A leg of a walking toy turns on a flanged bush, which a 2.3 mm screw clamps towards a crank disc, and a spacer is needed between the two. The disc's face is 19.5 mm from the robot's centre and the bush's flange, 4.5 mm across, must sit at 22.5 mm, level with the leg's other support. On the same disc face, 5 mm from the clamping screw's axis, stands another screw's head, 5 mm across and 1.9 mm high, which the leg has to pass over. The spacer turns with the crank and must not work loose; each robot has two, so 60,000 a year.

The 3 mm between disc and flange is one thickness of plywood, and it carries the leg well over the 1.9 mm screw head. A laser-cut ring does the job, with a 2.4 mm hole for the screw.

For a broad seat under the 4.5 mm flange I make it 8 mm across, but a full circle of that size would run into the neighbouring head, whose edge is only 2.5 mm from the clamping screw's axis. A flat 2.45 mm from the hole's centre clears it by 0.05 mm and leaves 1.25 mm of wood beside the hole. The gap is that small on purpose: the head then stops the washer from turning. The hole's own 0.05 mm of play lets the washer move over if the cut comes out large.

The part in build123d (millimetres):

```python
"""Crank washer, from the hole's centre on the disc's face: z points to the bush, y to the neighbouring screw."""

from build123d import *

PLY = 3  # nominal thickness of the plywood
CRANK_R = 5
WASHER_D, SCREW_HOLE = 8, 2.4
BORE_PLAY = 0.1  # added to the head's width in the cut; half of it is the gap at the flat
SCREW_RIM_D = 5
ABOVE = (Align.CENTER, Align.CENTER, Align.MIN)


def make_leg_washer():
    with BuildPart() as part:
        with BuildSketch():
            Circle(WASHER_D / 2)
            Circle(SCREW_HOLE / 2, mode=Mode.SUBTRACT)
        extrude(amount=PLY)
    return part.part


with BuildPart() as part:
    add(make_leg_washer())
    with Locations((0, CRANK_R)):  # a flat that clears the neighbouring screw's head
        Box(WASHER_D, SCREW_RIM_D + BORE_PLAY, PLY, align=ABOVE, mode=Mode.SUBTRACT)

result = part.part
```
